Three of these a year join link tubes to the hinges of a passive chain. Measured from the hinge axis along the link, the tube is 12 mm across, starts at 40.5 mm, and has cross holes parallel to the hinge for a 3 mm dowel at 47 mm and an M3 bolt at 58 mm. An 8 mm pin runs in two bearings whose inner rings, 10.4 mm across, face each other 35.2 mm apart; the pin must turn with this part and has a small flat at mid-length, 60° round from the link. Rubber pads, 14 by 12 by 5 mm, sit on both sides from 16 to 30 mm, and meet stop faces 8.5 mm from the link's centre line. A stop can load the link with 14 N m.

The stop faces and pads leave 8.5 - 5 = 3.5 mm each side of the centre line, so the neck is 7 mm thick. At the pads' width of 12 mm its section modulus is 98 mm³, and 14 N m gives 143 MPa. Milled 7075 yields at about 500.

An 11 mm barrel, 35 mm long, spans the bearings with 0.2 mm of play. Its 0.3 mm chamfers bring the end faces down to 10.4 mm, so they touch only the inner rings. An M3 thread at 60° takes a grub screw onto the pin's flat.

The neck flares into a 15 mm socket, bored 12.2 mm to leave room for epoxy. The dowel hole is reamed 0.02 mm under size, so that the dowel presses in and sets the tube's angle.

The part in FreeCAD (millimetres):

```python
"""Tongue."""

import math
import FreeCAD as App
import Part
from FreeCAD import Vector

CLEAR_M3 = 3.2
LEAD_IN, DRILL_POINT = 0.3, 0.3  # a 118 degree point is 0.3 of its diameter long
BEARING_BORE = 8
BEARING_W = 5
BEARING_FLANGE_T = 1.1
FORK_W = 43
BEARING_FACE = FORK_W / 2 + BEARING_FLANGE_T
FORK_GAP = 2 * (BEARING_FACE - BEARING_W)
SCOOP_R = 5.5
BARREL_D, BARREL_L = 11, FORK_GAP - 0.2  # the tongue's own bosses reach the inner rings, and nothing clamps through the balls
EYE_R, NECK_T, NECK_W, NECK_END = 7.5, 7, 12, 32
SOCKET_BORE = 12.2
SOCKET_D, SOCKET_START, SOCKET_FLOOR, SOCKET_END = 15, 38, 40, 66
SOCKET_BLANK = SOCKET_D / 2 + 0.5  # half the square from which a socket is rounded
CROSS_BOLT, DOWEL = 58, 47  # from the hinge; the dowel, in reamed holes, clocks each end within 0.1 degree
DOWEL_D = 3
PRESS = 0.02
GRUB_ANGLE = 60
Y_AXIS, Z_AXIS = Vector(0, 1, 0), Vector(0, 0, 1)


def turned(points):
    """Turned piece, from the (radius, z) points of its half section."""
    outline = [Vector(r, 0, z) for r, z in points]
    return Part.Face(Part.makePolygon(outline + outline[:1])).revolve(Vector(0, 0, 0), Z_AXIS, 360)


def cross_cylinder(radius, length, z=0):
    """Cylinder along Y, centred on the XZ plane."""
    return Part.makeCylinder(radius, length, Vector(0, -length / 2, z), Y_AXIS)


def cut_socket(body):
    """Rounds the socket and bores it for a link tube, with the holes for dowel and bolt."""
    r, rim = SOCKET_BORE / 2, SOCKET_D / 2
    body = body.cut(turned([(rim, NECK_END), (2 * rim, NECK_END), (2 * rim, SOCKET_END), (rim, SOCKET_END)]))
    body = body.cut(turned([(0, SOCKET_FLOOR - DRILL_POINT * SOCKET_BORE), (r, SOCKET_FLOOR), (r, SOCKET_END - 0.5), (r + 0.5, SOCKET_END), (0, SOCKET_END)]))
    for z, d in ((DOWEL, DOWEL_D - PRESS), (CROSS_BOLT, CLEAR_M3)):
        body = body.cut(cross_cylinder(d / 2, 2 * SOCKET_D, z))
    return body


def tongue_profile():
    """Outline of eye, neck and socket blank, on the blank's front face."""
    flare = NECK_END + (SOCKET_START - NECK_END) * (SOCKET_BLANK - NECK_T / 2) / (SOCKET_D / 2 - NECK_T / 2)
    scoop_x = NECK_T / 2 + SCOOP_R

    def point(x, z):
        return Vector(x, -SOCKET_BLANK, z)

    def scoop(z, turn):
        """Start, middle and end of a scoop that leaves the neck at z."""
        return [point(scoop_x - SCOOP_R * math.cos(a), z + SCOOP_R * math.sin(a)) for a in (0, turn / 2, turn)]

    # where the neck runs into the eye
    eye_z = math.sqrt((EYE_R + SCOOP_R) ** 2 - scoop_x ** 2)
    lower = scoop(eye_z, -math.atan2(eye_z, scoop_x))
    # where the neck flares out to the socket
    slope = math.atan2(SOCKET_BLANK - NECK_T / 2, flare - NECK_END)
    upper = scoop(NECK_END - SCOOP_R * math.tan(slope / 2), slope)

    shoulder, corner = point(SOCKET_BLANK, flare), point(SOCKET_BLANK, SOCKET_END)
    side = [
        Part.Arc(*reversed(lower)).toShape(),
        Part.LineSegment(lower[0], upper[0]).toShape(),
        Part.Arc(*upper).toShape(),
        Part.LineSegment(upper[2], shoulder).toShape(),
        Part.LineSegment(shoulder, corner).toShape(),
    ]
    other_side = [edge.mirror(Vector(0, 0, 0), Vector(1, 0, 0)) for edge in reversed(side)]
    eye = Part.Arc(point(-lower[2].x, lower[2].z), point(0, -EYE_R), lower[2]).toShape()
    top = Part.LineSegment(corner, point(-SOCKET_BLANK, SOCKET_END)).toShape()
    return Part.Face(Part.Wire([eye, *side, top, *other_side]))


body = tongue_profile().extrude(Vector(0, 2 * SOCKET_BLANK, 0))
for y in (-NECK_W / 2 - SOCKET_D, NECK_W / 2):
    body = body.cut(Part.makeBox(2 * SOCKET_D, SOCKET_D, 2 * NECK_END, Vector(-SOCKET_D, y, -NECK_END)))
body = body.fuse(cross_cylinder(BARREL_D / 2, BARREL_L)).removeSplitter()
body = body.cut(cross_cylinder(BEARING_BORE / 2, 2 * BARREL_L))
rims = [edge for edge in body.Edges if math.isclose(abs(edge.CenterOfMass.y), BARREL_L / 2, abs_tol=1e-4)]
body = body.makeChamfer(LEAD_IN, rims)
grub = math.radians(GRUB_ANGLE)
body = body.cut(Part.makeCylinder(3 / 2, EYE_R + 1, Vector(0, 0, 0), Vector(math.sin(grub), 0, math.cos(grub))))
body = cut_socket(body)

result = body.removeSplitter()
Part.show(result)
```
